- Two of these bell cranks, side by side, raise and lower a cloth clamp by 36 mm.
- Datum: the pivot, an 8 mm shoulder screw.
- Slider pin: 6 mm, 66 mm ahead of the pivot. It moves straight up and down, 18 mm either way from the pivot's height.
- The lever reaches that pin through a slot 9 mm wide in the slider.
- Air cylinder: its rod eye turns on a shoulder screw with an M6 x 7 thread, which the lever holds 45 mm from the pivot, square to the line toward the slider pin.
- Cylinder force: 295 N, which gives about 177 N at the slider pin with the clamp down.
- A few thousand strokes a day, in lint.
- Needed: 400 a year.

The slider pin moves straight while the lever swings 15.3 degrees each way, so their distance changes from 66 to 68.4 mm. The tip is therefore an open fork: a slot 6.2 mm wide that takes up the change and lets the lever slip onto the pin.

The profile is flat, so it is laser-cut from 8 mm C45 plate. That leaves 1 mm in the slider's 9 mm slot and holds the full 7 mm of M6 thread. The pivot is reamed to 8 mm, and nickel protects the faces.

The fork arm is 14 mm deep near the tip and about 21 mm at the pivot. Just ahead of the pivot, 177 N on 57 mm gives 10 N m and 17 MPa. A prong of the fork, 3.9 mm deep, sees about 25 MPa. The sizes come from holes and wear more than from strength. The pin touches the fork's flat flank along a line 8 mm long. With 115 000 MPa for steel on steel and the pin's radius of 3 mm, the Hertz pressure there is √(177 / 8 x 115 000 / (π x 3)), about 520 MPa. Normalised C45, with a yield point of 340 MPa, begins to yield under such a line at about 1.67 x 340 = 570 MPa. The flank holds, but with only some 9% to spare, so this is the lever's most heavily loaded spot. Radii of 30 and 12 mm avoid sharp corners between the arms.

CAD program (CadQuery, mm):

```python
"""Lift lever."""

import cadquery as cq

LEVER_REACH = 66
LEVER_RISE = 45
LEVER_T = 8

half, tip = LEVER_T / 2, -LEVER_REACH - 7

# (y, z, corner radius)
corners = [
    (tip, -7, 2),
    (-45, -7, 30),
    (11, -12, 11),
    (8, LEVER_RISE + 8, 7),
    (-8, LEVER_RISE + 8, 7),
    (-11, 11, 12),
    (-45, 7, 30),
    (tip, 7, 2),
]

points = [(y, z) for y, z, _ in corners]
profile = cq.Sketch().polygon(points + points[:1])
for y, z, radius in corners:
    profile = (
        profile.reset()
        .vertices(cq.selectors.NearestToPointSelector((y, z, 0)))
        .fillet(radius)
    )
profile.reset()

side = cq.Workplane("YZ", origin=(-half, 0, 0))
lever = side.placeSketch(profile).extrude(LEVER_T)

# open slot at the tip, pivot hole and upper pin hole
lever = (
    lever.cut(side.center(tip, 0).slot2D(15 + 6.2, 6.2).extrude(LEVER_T))
    .cut(side.circle(8 / 2).extrude(LEVER_T))
    .cut(side.center(0, LEVER_RISE).circle(6 / 2).extrude(LEVER_T))
)

result = lever
```
